The rear bearing of a motor fixes the shaft's place along its axis, and an encoder disc depends on it. This part holds the bearing's outer ring in its seat. Datum: shaft axis and the ring's inward face.

- Bearing 12 x 32 x 10. Its outer ring stands 0.1 mm proud of the shield's boss, which is 38 mm across. The inner ring must turn free, and the seal, which sits in the outer ring, must not be pressed.
- Two M3 screws come through the shield from behind, 19.5 mm from the axis, opposite each other. Nobody can reach this side with a tool or nut.
- Shaft thrust of 100 N pushes the ring against this part.
- A winding cap leaves a 43 mm opening, with notches 14 mm wide at the screws, out to 24 mm from the axis. Depth free: 3 mm.
- Warm, dry, inside the motor. 20,000 a year.

Since no nut can be held on the inside, the plate must be its own nut. Mild steel DC01, 2 mm thick, gives an M3 thread four turns. With 50 N of thrust on each screw, that is ample. It is blanked in one stroke of a compound die, tapped, and zinc-plated against rust.

The outline is a lozenge: 38 mm across like the boss, with an ear of 3.5 mm radius round each screw, so it passes the cap's opening and notches. The 27 mm bore leaves 2.5 mm of overlap on the 32 mm ring and stays clear of the inner ring.

Where the bearing has its full width and stands 0.1 mm proud, the plate seats on the ring before it can touch the boss, and the screws really clamp the bearing. But a standard bearing of this size may be up to 0.12 mm narrower. Its ring then lies 0.02 mm below the boss, and the plate leaves it loose. So the shield's designer is asked to face the boss 0.1 mm lower, which must be done before this goes into production: the ring then stands 0.2 mm proud, and the narrowest still 0.08 mm. The plate suits that boss with no change of its own, since it lies on the ring.

The model, in CadQuery:

```python
"""Bearing retainer. Clamps the rear bearing's outer ring in its seat; the screws come through the shield from behind."""

import math
import cadquery as cq

REAR_BOSS_D = 38
RETAINER_T = 2
RETAINER_BORE = 27
RETAINER_EAR_D = 7
RETAINER_SCREW_R = 19.5

# A lozenge: flanks tangent to the hub about the axis and to an ear about each screw
ear, hub = RETAINER_EAR_D / 2, REAR_BOSS_D / 2
flank = math.acos((hub - ear) / RETAINER_SCREW_R)
hub_x, hub_y = hub * math.cos(flank), hub * math.sin(flank)
ear_x, ear_y = RETAINER_SCREW_R + ear * math.cos(flank), ear * math.sin(flank)
tip = RETAINER_SCREW_R + ear

plate = (
    cq.Workplane("XY")
    .moveTo(hub_x, hub_y)
    .threePointArc((0, hub), (-hub_x, hub_y))
    .lineTo(-ear_x, ear_y)
    .threePointArc((-tip, 0), (-ear_x, -ear_y))
    .lineTo(-hub_x, -hub_y)
    .threePointArc((0, -hub), (hub_x, -hub_y))
    .lineTo(ear_x, -ear_y)
    .threePointArc((tip, 0), (ear_x, ear_y))
    .close()
    .extrude(RETAINER_T)
    .faces(">Z")
    .workplane(origin=(0, 0, 0))
    .hole(RETAINER_BORE)
    .pushPoints([(RETAINER_SCREW_R, 0), (-RETAINER_SCREW_R, 0)])
    .hole(3)  # M3
)

result = plate
```
